When nothing passes up the middle of a machine-table chuck, its central bore is shut by this plug, which keeps out coolant and chips and must come out from above without special tools. It drops into a smooth seat 21 mm across, rests on a shoulder 20 mm below the chuck's face where the bore narrows to 20 mm, and ends flush with that face. The bore below is vented, so no air pressure lifts it, and it carries no work load; 600 are made a year.

With almost no load, the plug can be free-cutting steel, turned and parted off the bar. Nickel plating protects it from coolant.

It is 20.9 mm across and 20 mm long, so it slides in by hand and sits flush. A groove with a 16 mm root holds an O-ring of 3 mm cord. In the 21 mm seat the ring has 2.5 mm of room, a squeeze of 17 %, which seals the bore and steadies the plug. Nothing else holds it down.

An M6 thread in the top takes any long screw as a puller. Its drilling ends 16.5 mm down, so the plug stays closed underneath. The mouth is countersunk to 12.6 mm for a short flat-headed screw that keeps chips out of the thread.

CAD program (build123d, mm):

```python
"""Centre plug. Origin: middle of its top."""

from collections import namedtuple
from math import radians, tan
from build123d import *

HoleSize = namedtuple("HoleSize", "drill depth mouth tap pitch tap_depth", defaults=(0, 0, 0, 0))
Seal = namedtuple("Seal", "bore cord root width")
DRILL_POINT = 118
EDGE = 0.5
SEALED_PLAY = 0.1
PLUG_SEAL = Seal(15.5, 3, 16, 4.1)
COVER_EDGE = 0.3
PLUG_D = 21
PLUG_L, PLUG_SEAL_DEPTH = 20, 10.5
CENTRE_HEAD_D, CENTRE_HEAD_RIM = 12, 0.3  # JIS B 1111 M6
PLUG_THREAD = HoleSize(5, 15, CENTRE_HEAD_D + 2 * CENTRE_HEAD_RIM, 6, 1, 12)  # pulls the plug out; the screw keeps it clean


def groove(seal, radius, z, way=1):
    """The four corners of an O-ring groove in a turned outline that runs up (1) or down (-1)."""
    first, last = z - way * seal.width / 2, z + way * seal.width / 2
    return [(radius, first), (seal.root / 2, first), (seal.root / 2, last), (radius, last)]


def turned(outline):
    """A solid of revolution about z from its (radius, z) corners."""
    with BuildPart() as solid:
        with BuildSketch(Plane.XZ):
            Polygon(*outline, align=None)
        revolve(axis=Axis.Z)
    return solid.part


def drill(size, places, flat=False):
    """Cuts a hole, with its mouth and thread, down the z axis of each place in the piece being built."""
    core, wide = size.drill / 2, (size.tap or size.drill) / 2
    mouth = max(size.mouth / 2, wide)
    point = 0 if flat else core / tan(radians(DRILL_POINT / 2))
    outline = [(0, 1.5), (mouth, 1.5)]
    if mouth > wide:
        outline += [(mouth, 0), (wide, wide - mouth)]
    if 0 < size.tap_depth < size.depth:
        outline += [(wide, -size.tap_depth), (core, -size.tap_depth), (core, -size.depth)]
    else:
        outline += [(wide, -size.depth)]
    cutter = turned(outline + [(0, -size.depth - point)])
    with Locations(*places):
        add(cutter, mode=Mode.SUBTRACT)


rim = (PLUG_D - SEALED_PLAY) / 2
with BuildPart() as plug:
    with BuildSketch(Plane.XZ):
        Polygon(
            (0, -PLUG_L), (rim - COVER_EDGE / 2, -PLUG_L), (rim, EDGE - PLUG_L),
            *groove(PLUG_SEAL, rim, -PLUG_SEAL_DEPTH), (rim, -COVER_EDGE), (rim - COVER_EDGE, 0), (0, 0),
            align=None,
        )
    revolve(axis=Axis.Z)
    drill(PLUG_THREAD, [(0, 0, 0)])

result = plug.part
```
